A mains inlet also passes data to the cord, through four fixed contacts in a row at 2 mm pitch. With 200,000 inlets a year that makes 800,000.

Datum: the face of the plastic block that carries them, and the back of the inlet's flange. Sprung contacts in the cord slide along the block from the front. They come to rest 5.8 and 15.2 mm behind the flange, and each contact must meet them at both places. It should stand 0.1 to 0.2 mm proud of the block's face there. The block is moulded round the contacts; it is about 1.7 mm thick and ends 19 mm behind the flange. A thin wire is soldered on behind it. Signals are 3.3 V, 20 mA, so the surface must stay clean for years with few matings.

One strip serves both resting places: brass C260, 0.4 mm thick and 1.2 mm wide, which leaves 0.8 mm between neighbours at 2 mm pitch. It is formed in a progressive die, plated with about 2 µm of nickel and then gilded, because 3.3 V will not break through tarnish. Without the nickel, copper and zinc from the brass would creep through the gold and tarnish on top of it.

The middle of the strip's thickness runs 0.92 mm behind the block's face, its near side 0.72 mm, and it rises to a round crown at 5.8 and again at 15.2 mm. The crowns stand 0.13 mm proud. Their flanks slope at 45° and their outer radius is 1.4 mm, so the sprung contacts ride up without catching.

Between the crowns the strip is flat for about 6 mm and lies buried in the plastic, which anchors it. Bends at the crowns' feet have an inside radius of 0.4 mm, one thickness. The tail runs on 4 mm behind the block for the wire.

The model, in CadQuery:

```python
"""Data contact. A strip formed to two round crowns, which reach the plug's side; the data cord's sprung contacts ride up on them.

x counts from the inlet's middle, so the block's face is at x = BLOCK_X; y = 0 is the back of the inlet's flange.
"""

import math

import cadquery as cq

BODY_L = 19
CAVITY_SIZE = (16.5, 24.5)
BLOCK_X = 0.2 - CAVITY_SIZE[0] / 2
CONTACT_W = 1.2
CROWNS_Y = (5.8, 15.2)
CROWN_R = 1.2
CONTACT_T, CONTACT_X, CONTACT_RUN, CONTACT_END = 0.4, BLOCK_X - 0.92, 1.35, BODY_L + 4  # where the strip lies inside the block

root = 1.5 * CONTACT_T
y1, y2 = CROWNS_Y
start = (CONTACT_X, y1 - CONTACT_RUN)

# the bends' tangent points, from the corners of the 45 degree waves
crown_x = CONTACT_X + CONTACT_RUN - CROWN_R / math.sqrt(2)
crown_y = CROWN_R / math.sqrt(2)
root_flat = root * math.tan(math.radians(22.5))
root_slope = root_flat / math.sqrt(2)

path = (
    cq.Workplane("XY")
    .moveTo(*start)
    .lineTo(crown_x, y1 - crown_y)
    .tangentArcPoint((crown_x, y1 + crown_y), relative=False)
    .lineTo(CONTACT_X + root_slope, y1 + CONTACT_RUN - root_slope)
    .tangentArcPoint((CONTACT_X, y1 + CONTACT_RUN + root_flat), relative=False)
    .lineTo(CONTACT_X, y2 - CONTACT_RUN - root_flat)
    .tangentArcPoint((CONTACT_X + root_slope, y2 - CONTACT_RUN + root_slope), relative=False)
    .lineTo(crown_x, y2 - crown_y)
    .tangentArcPoint((crown_x, y2 + crown_y), relative=False)
    .lineTo(CONTACT_X + root_slope, y2 + CONTACT_RUN - root_slope)
    .tangentArcPoint((CONTACT_X, y2 + CONTACT_RUN + root_flat), relative=False)
    .lineTo(CONTACT_X, CONTACT_END)
    .wire()
)

result = (
    cq.Workplane(cq.Plane(origin=(*start, 0), xDir=(0, 0, 1), normal=(1, 1, 0)))
    .rect(CONTACT_W, CONTACT_T)
    .sweep(path)
)
```
